Two of these springs, 400,000 a year, join the cells in a toy robot's removable cartridge to its wiring. Each is fixed by a 2.2 mm screw on one side of a plastic wall 1.4 mm thick; the screw's axis at that face is the datum. A window in the wall, 6.4 mm wide, runs from 9.1 to 16 mm below the screw. The cartridge slides up behind the wall, and its flat terminal, 6 mm wide, ends up 2 mm beyond the mounting face, where it should be touched 13 mm below the screw with 1 to 2 N. Kerbs 5.6 mm apart stand beside the spring 4.8 mm below the screw. A 28 AWG wire, or a fuse's 0.5 mm lead, is soldered on above the screw. The current reaches 1.2 A, and the cartridge is changed many times.

The spring must conduct, stay springy and take solder, so it is stamped from phosphor bronze 0.3 mm thick and nickel plated. A strip 5.4 mm wide passes the window and lies between the kerbs, which keep it straight.

A ridge with flanks of 45 degrees rises through the window, 13 mm from the screw. Its top stands 2.6 mm above the mounting face, so the terminal presses it back by 0.6 mm. With a free length of 11 to 13 mm, 3EI/L³ × 0.6 gives 1.8 to 1.1 N. The stress is at most about 1.8 × 11 / 0.081 = 245 MPa, well inside what spring bronze takes.

Beyond the ridge the strip slopes back for 1.8 mm and ends inside the wall's thickness. An arriving cartridge therefore meets a ramp and can't catch the tip. A 1.2 mm solder eye lies 3.7 mm above the screw, clear of its head. The bends run across the grain, which keeps them from cracking.

The model, in CadQuery:

```python
"""Bay contact. A leaf along x, which points down from its screw hole, with a ridge that rises through the wall's window.

The origin is on the screw's axis, at the face under its head; the mounting face is at z = 0.3, and z points into the wall.
"""

import cadquery as cq

CLEAR_D = 2.4
EYELET_D = 1.2
CARTRIDGE_X = 21.2
CONTACT_T = 0.4
CONTACT_Z = 54
BAY_X = 18.8
BAY_SCREW_Z = 67
LEAF_W, LEAF_T, LEAF_R, LEAF_PRESS, LEAF_TAIL, LEAF_EYE, LEAF_TIP = 5.4, 0.3, 0.6, 0.6, 5.5, 3.7, 1.8  # drawn unbent; the cartridge presses it back with 1.5 N
LEAF_RISE = CARTRIDGE_X - CONTACT_T + LEAF_PRESS - BAY_X + (LEAF_R + LEAF_T / 2) * (2**0.5 - 1)
LEAF_PATH = [(-LEAF_TAIL, LEAF_T / 2), (BAY_SCREW_Z - CONTACT_Z - LEAF_RISE, LEAF_T / 2), (BAY_SCREW_Z - CONTACT_Z, LEAF_T / 2 + LEAF_RISE),
             (BAY_SCREW_Z - CONTACT_Z + LEAF_TIP, LEAF_T / 2 + LEAF_RISE - LEAF_TIP)]

# from the path to the leaf's two sides, at each point
half = LEAF_T / 2
SIDE = [(0, half), (-half * (2**0.5 - 1), half), (0, half * 2**0.5), (half / 2**0.5, half / 2**0.5)]
upper = [(x + dx, z + dz) for (x, z), (dx, dz) in zip(LEAF_PATH, SIDE)]
lower = [(x - dx, z - dz) for (x, z), (dx, dz) in zip(LEAF_PATH, SIDE)]


def corner(point):
    return cq.selectors.NearestToPointSelector((point[0], 0, point[1]))


leaf = (
    cq.Workplane("XZ")
    .polyline(upper + lower[::-1])
    .close()
    .extrude(LEAF_W / 2, both=True)
)
# inside and outside of the two bends
leaf = leaf.edges("|Y").edges(corner(upper[1]) + corner(lower[2])).fillet(LEAF_R)
leaf = leaf.edges("|Y").edges(corner(lower[1]) + corner(upper[2])).fillet(LEAF_R + LEAF_T)

leaf = (
    leaf.copyWorkplane(cq.Workplane("XY", origin=(0, 0, LEAF_T)))
    .pushPoints([(0, 0)])
    .hole(CLEAR_D)
    .pushPoints([(-LEAF_EYE, 0)])
    .hole(EYELET_D)
)

result = leaf
```
